- Table fork that folds 180 degrees onto a flat camping handle.
- Datum: its 2.6 mm pivot pin and the inside face of the channel's outer wall. With the fork open, x runs to its tips and y to the handle's back. The handle ends at x = 9 and runs 79 mm the other way.
- The channel is 1.5 mm deep; a washer can fill what the tang leaves.
- A spring has its face at y = 4, from x = -10.4 to its end at 3.8. That end is the open stop. Half open, the fork must lift the spring 1 mm.
- Shut, the neck leaves through a notch 18.4 to 25.6 mm from the pivot, open at the front and closed at y = 1.1. The grip rises 3.1 mm above the datum face; the head has 12 mm.
- Shut, it must block a 3.8 mm stud head at (-12, 2.45) from sliding 1 mm toward the pivot.
- Reach at least 50 mm past the handle; 20 N at the tips.
- 200,000 a year, for food and dishwater.

The neck decides the sheet. At 4.4 mm wide and 1.2 mm thick, 20 N at the tips gives 20 x 52.2 / (4.4 x 1.2² / 6) = 990 MPa where the neck becomes narrow, and about 1,080 inside the crank's bend. Hardened 420 stainless yields near 1,250, so I blank and form it soft, then harden and polish it.

The tang has flats 4 mm from the pivot and a 5 mm heel between them, which gives the 1 mm lift. Its shoulder meets the spring's end. A step 8.6 mm out stands about 0.5 mm from the stud head when the fork is shut.

The crank starts at 18.9 mm, where the notch is, and climbs at 48 degrees to carry the head 9.8 mm up, over the grip. Three tines end 59 mm past the handle and curve gently back toward the grip. The slots are 2.4 mm wide at their round roots and widen outward, so a simple punch cuts them.

CAD program (OpenSCAD, mm):

```openscad
// Fork. z = 0 is the tang's inner face and z runs outward, so the brief's datum face is at z = 1.2.

$fn = 96;

WIDTH = 19.5;
HOLE_D = 2.7;
UTENSIL_T = 1.2;
// from the pivot to the spring's face and to its end
FLAT = 4;
SHOULDER = 3.8;
RELIEF = 0.25;
CORNER_R = 0.4;
LONG_HEEL = 5;
UTENSIL_SHOULDER = 6.4;
NECK_FROM = 16;
NECK_TO = 24;
NECK_Y = 2.4;
NECK_W = 4.4;
STEP_R = 0.8;
NECK_R = 1.5;
FORK_STEP = 8.6;  // blocks the stud when the fork is folded
CRANK_X = 18.9;
CRANK_R = 3;
FORK_CRANK = 48;
FORK_RISE = 9.8;
FORK_R = 15;
// the tines curve back toward the grip
TINE_R = 350;
TINE_SWEEP = 7;
// the formed sheet, before its outline is cut
FORM_FROM = -8;
FORM_W = 17.5;
FORK_L = 68.2;
FORK_W = 14.2;
FORK_SHOULDER = 30.6;
TINE_ROOT = 34.6;
TINE_PITCH = 5.2;
TINE_TIP = 1.5;
SLOT_W = 2.4;

STEPS = 32;  // segments in each drawn curve
EPS = 0.01;


function arc(centre, r, from, to) = [
    for (i = [0:STEPS])
        let (a = from + (to - from) * i / STEPS)
        centre + r * [cos(a), sin(a)]
];

// The corner at p, on the way from a to b, rounded to radius r.
function fillet(a, p, b, r) =
    let (
        u = (a - p) / norm(a - p),
        v = (b - p) / norm(b - p),
        half = acos(u * v) / 2,
        centre = p + (u + v) / norm(u + v) * r / sin(half),
        first = p + u * r / tan(half) - centre,
        from = atan2(first.y, first.x),
        turn = sign(cross(v, u)) * (180 - 2 * half)
    )
    arc(centre, r, from, from + turn);

function bezier(a, b, c, d) = [
    for (i = [0:STEPS])
        let (t = i / STEPS, s = 1 - t)
        s * s * s * a + 3 * s * s * t * b + 3 * s * t * t * c + t * t * t * d
];

// Points along the runs, each with its heading.
function middle(runs, at, way, i = 0) =
    i == len(runs) ? [] :
    is_list(runs[i]) ?
        let (
            angle = runs[i][1],
            r = sign(angle) * runs[i][0],
            centre = at + r * [-sin(way), cos(way)],
            bend = [
                for (k = [1:STEPS])
                    let (w = way + angle * k / STEPS)
                    [centre + r * [sin(w), -cos(w)], w]
            ]
        )
        concat(bend, middle(runs, bend[STEPS - 1][0], way + angle, i + 1)) :
        let (end = at + runs[i] * [cos(way), sin(way)])
        concat([[end, way]], middle(runs, end, way, i + 1));


// A strip along +x, lying on z = 0. A run is a length, or the [radius, angle] of a bend.
module bent_strip(start, thickness, width, runs) {
    origin = [start, thickness / 2];
    path = concat([[origin, 0]], middle(runs, origin, 0));
    lower = [for (p = path) p[0] - thickness / 2 * [-sin(p[1]), cos(p[1])]];
    upper = [
        for (i = [len(path) - 1:-1:0])
            path[i][0] + thickness / 2 * [-sin(path[i][1]), cos(path[i][1])]
    ];
    rotate([90, 0, 0])
        linear_extrude(width, center = true)
            polygon(concat(lower, upper));
}

// Tang, step and the start of the neck.
// The spring presses one corner of the heel to hold the shoulder on its end, or the other to hold the kick on its face.
module utensil_tang(heel_r, step) {
    corner = sqrt(heel_r * heel_r - FLAT * FLAT);
    heel_a = atan2(FLAT, -corner);
    front = NECK_Y - NECK_W / 2;
    back = NECK_Y + NECK_W / 2;
    top = [SHOULDER + 1, UTENSIL_SHOULDER];
    shoulder_top = [SHOULDER, UTENSIL_SHOULDER];
    shoulder_root = [SHOULDER, FLAT - RELIEF];
    step_arc = arc([step, STEP_R - FLAT], STEP_R, -90, -10);
    neck_back = [NECK_FROM, back];
    pull = [norm(top - neck_back) / 3, 0];
    polygon(concat(
        fillet(top, shoulder_top, shoulder_root, CORNER_R),
        fillet(shoulder_top, shoulder_root, [-corner, FLAT], CORNER_R),
        arc([0, 0], heel_r, heel_a, 360 - heel_a),
        [[SHOULDER, RELIEF - FLAT]],
        step_arc,
        fillet(step_arc[STEPS], [step + NECK_R, front], [NECK_FROM, front], NECK_R),
        [[NECK_FROM, front]],
        bezier(neck_back, neck_back - pull, top + pull, top)
    ));
}

// Neck and shoulders, running on past the tips of the tines.
module fork_blank() {
    shoulder = [FORK_SHOULDER, FORK_W / 2];
    tip = [FORK_L, TINE_PITCH + TINE_TIP / 2];
    run = FORK_SHOULDER - NECK_TO;
    rise = (FORK_W - NECK_W) / 2;
    r = (run * run + rise * rise) / (2 * rise);
    side = concat(
        [[NECK_FROM - NECK_R, NECK_W / 2]],
        arc([NECK_TO, NECK_W / 2 + r], r, -90, -90 + 2 * atan2(rise, run)),
        [shoulder + 1.1 * (tip - shoulder)]
    );
    offset(r = NECK_R)
        offset(delta = -NECK_R)
            polygon(concat(
                side,
                [for (i = [len(side) - 1:-1:0]) [side[i].x, -side[i].y]]
            ));
}

// Neck and tines, symmetric about the neck.
module fork_head() {
    slot = (FORK_W + SLOT_W) / 6;
    r = SLOT_W / 2;
    tip = TINE_TIP / 2;
    translate([0, NECK_Y])
        offset(r = CORNER_R)
            offset(delta = -CORNER_R)
                difference() {
                    intersection() {
                        fork_blank();
                        translate([0, -FORK_W])
                            square([FORK_L, 2 * FORK_W]);
                    }
                    for (side = [0, 1])
                        mirror([0, side, 0])
                            polygon(concat(
                                arc([TINE_ROOT + r, slot], r, 90, 270),
                                [
                                    [FORK_L, tip],
                                    [FORK_L + EPS, tip],
                                    [FORK_L + EPS, TINE_PITCH - tip],
                                    [FORK_L, TINE_PITCH - tip]
                                ]
                            ));
                }
}

module fork_form() {
    a = FORK_CRANK;
    ramp = (FORK_RISE - (CRANK_R + FORK_R) * (1 - cos(a))) / sin(a);
    runs = [
        CRANK_X - FORM_FROM,
        [CRANK_R, FORK_CRANK],
        ramp,
        [FORK_R, -FORK_CRANK],
        [TINE_R, -TINE_SWEEP]
    ];
    translate([0, NECK_Y, 0])
        bent_strip(FORM_FROM, UTENSIL_T, 2 * FORM_W, runs);
}

module outline() {
    utensil_tang(LONG_HEEL, FORK_STEP);
    fork_head();
}


difference() {
    intersection() {
        fork_form();
        linear_extrude(2 * WIDTH, center = true)
            outline();
    }
    translate([0, 0, -EPS])
        cylinder(d = HOLE_D, h = UTENSIL_T + 2 * EPS);
}
```
